Under a compressed-air filter bowl, this hand knob works the drain valve through a knurled 3.5 mm stem: turned one way it holds the valve shut, and a quarter turn back it lets the stem rise 1.5 mm, by a 1.2 N spring when the line is vented or by a push of up to 66 N at 15 bar. Heights count from the downward tips of two opposite lugs on the bowl, 2 mm wide and 13.4 mm across; the spout between them is 10 to 10.2 mm thick and ends 6 mm below, the stem ends 14 mm below when shut, and the bowl's floor is 5.4 mm above. Water from the spout's 6 mm bore must run out past the stem, with some oil in it, at 0 to 45 °C; the yearly need is 50,000.

The lugs can do the locking if the knob carries the cams. Two notches in its top rim have floors at two levels, 1.5 mm apart, joined by a 15° ramp. With the high floors under the lugs the stem can't rise; with the low ones it has its full 1.5 mm. The notches' ends stop the quarter turn.

Acetal slides well on the lugs and stands water and oil, and injection moulding forms cams, ribs and spokes in one shot. The 10.5 mm mouth runs on the spout with about 0.2 mm of play per side, which guides the knob.

A 7 mm hub with a 3.44 mm bore is pressed over 5 mm of the stem and takes the 66 N push. Its top stays 1.5 mm below the spout when lifted. Three spokes, 1.5 mm wide, tie it to the wall and leave about 35 mm² for water, more than the bore's 28 mm². Outside are a 15 mm grip with 48 fine ribs and a 13 mm waist.

The part in FreeCAD (millimetres):

```python
"""Drain knob. Its cams hold the valve shut. A quarter turn frees it: the spring lifts it when the line is vented, a push does under pressure.

Heights count up from the knob's lower end; with the valve shut, the tips of the bowl's lugs are at z = 16.
"""

import FreeCAD as App
import Part
from FreeCAD import Vector
from math import cos, degrees, radians, sin, sqrt, tan

DRAFT, DEEP_DRAFT = 0.6, 1  # degrees
PLAY = 0.2  # how far the waist's cutter reaches past the grip
DRAIN_D, DRAIN_H, DRAIN_RIBS, WAIST_FROM, WAIST_TO, WAIST_D = 15, 13, 48, 2, 5, 13
DRAIN_TOP = 17.5
DRAIN_MOUTH_D = 10.5
DRAIN_HUB_D = 7
WEB_TOP = 7
DRAIN_TURN = 90
DRAIN_TRAVEL = 1.5
CAM_Z = 16
CAM_RAMP = 5.6
LUG_W = 2
SHUTTLE_STEM_D = 3.5
ORIGIN, UP = Vector(0, 0, 0), Vector(0, 0, 1)


def lean(height, angle=DRAFT):
    """What the draft takes off a wall of this height."""
    return abs(height) * tan(radians(angle))


def polygon(points):
    """A closed wire through the points."""
    return Part.makePolygon(points + points[:1])


def revolved(profile):
    """Revolves (radius, height) points about the z axis."""
    return Part.Face(polygon([Vector(x, 0, z) for x, z in profile])).revolve(ORIGIN, UP, 360)


def rod(d, length, z=0, taper=0):
    """A round boss or hole that starts at height z and narrows by the taper."""
    return Part.makeCone(d / 2, d / 2 - lean(length, taper), abs(length), Vector(0, 0, z), Vector(0, 0, length))


def both_sides(shape):
    return [shape, shape.rotated(ORIGIN, UP, 180)]


def ribbed():
    """The grip. Its draft leaves a cone at the root of each groove."""
    inset, rise = lean(DRAIN_H), Vector(0, 0, DRAIN_H)

    # one groove, on the x axis
    root = Vector(r - 0.4, 0, 0)
    tip = Vector(r * cos(step), r * sin(step), 0)
    inward = Vector(root.y - tip.y, tip.x - root.x, 0).normalize()
    root_top = root + inward * inset + rise
    tip_top = tip * (1 + inset / inward.dot(tip)) + rise
    root_end = Vector(root_top.x, -root_top.y, DRAIN_H)
    tip_end = Vector(tip_top.x, -tip_top.y, DRAIN_H)
    groove = [
        Part.Face(polygon([root, tip, tip_top, root_top])),
        Part.makeLine(root, root_top).revolve(root, UP, 2 * degrees(inward.getAngle(Vector(-1, 0, 0)))),
        Part.Face(polygon([root, Vector(tip.x, -tip.y, 0), tip_end, root_end])),
    ]
    rim = [
        Part.makeLine(tip_end, root_end),
        Part.Arc(root_end, root - Vector(inset, 0, 0) + rise, root_top).toShape(),
        Part.makeLine(root_top, tip_top),
    ]

    turns = [degrees(step) * (2 * k + 1) for k in range(DRAIN_RIBS)]
    sides = [face.rotated(ORIGIN, UP, turn) for turn in turns for face in groove]
    top = Part.Face(Part.Wire([edge.rotated(ORIGIN, UP, turn) for turn in turns for edge in rim]))
    bottom = Part.Face(polygon([Vector((r - k % 2 * 0.4) * cos(k * step), (r - k % 2 * 0.4) * sin(k * step), 0) for k in range(2 * DRAIN_RIBS)]))
    return Part.makeSolid(Part.makeShell(sides + [top, bottom]))


r, step, low = DRAIN_D / 2, radians(180 / DRAIN_RIBS), CAM_Z - DRAIN_TRAVEL

profile = [(-r, CAM_Z), (-CAM_RAMP / 2, CAM_Z), (CAM_RAMP / 2, low), (r, low), (r, DRAIN_TOP), (-r, DRAIN_TOP)]
track = Part.Face(polygon([Vector(x, 0, z) for x, z in profile])).extrude(Vector(0, r, 0))
sector = Part.makeBox(DRAIN_D, DRAIN_D, DRAIN_TOP)
sector.Placement = App.Placement(Vector(0, -LUG_W / sqrt(2), 0), App.Rotation(UP, DRAIN_TURN / 2))
track = track.common(sector)

knob = ribbed()
knob = knob.cut(revolved([(r + PLAY, WAIST_FROM), (r + PLAY, WAIST_TO), (WAIST_D / 2, WAIST_TO), (WAIST_D / 2, WAIST_FROM + 1), (r - 0.5, WAIST_FROM)]))
knob = knob.fuse(rod(DRAIN_D - 1.2, DRAIN_TOP - DRAIN_H, DRAIN_H, DEEP_DRAFT))
knob = knob.cut(rod(DRAIN_MOUTH_D, -DRAIN_TOP, DRAIN_TOP, DRAFT))
for side in both_sides(track):
    knob = knob.cut(side)

# the water runs out between these spokes
middle = (DRAIN_HUB_D + DRAIN_MOUTH_D) / 4
sections = []
for z in (0, WEB_TOP):
    x, y = 3 / 2 - lean(z), 1.5 / 2 - lean(z)
    sections.append(polygon([Vector(middle - x, -y, z), Vector(middle + x, -y, z), Vector(middle + x, y, z), Vector(middle - x, y, z)]))
spoke = Part.makeLoft(sections, True, True)
spokes = [spoke.rotated(ORIGIN, UP, 120 * k) for k in range(3)]
knob = knob.fuse([rod(DRAIN_HUB_D, WEB_TOP, taper=DRAFT)] + spokes).removeSplitter()
knob = knob.cut(Part.makeCylinder(SHUTTLE_STEM_D / 2 - 0.03, DRAIN_TOP))  # grips the stem's knurl

result = knob
Part.show(result)
```
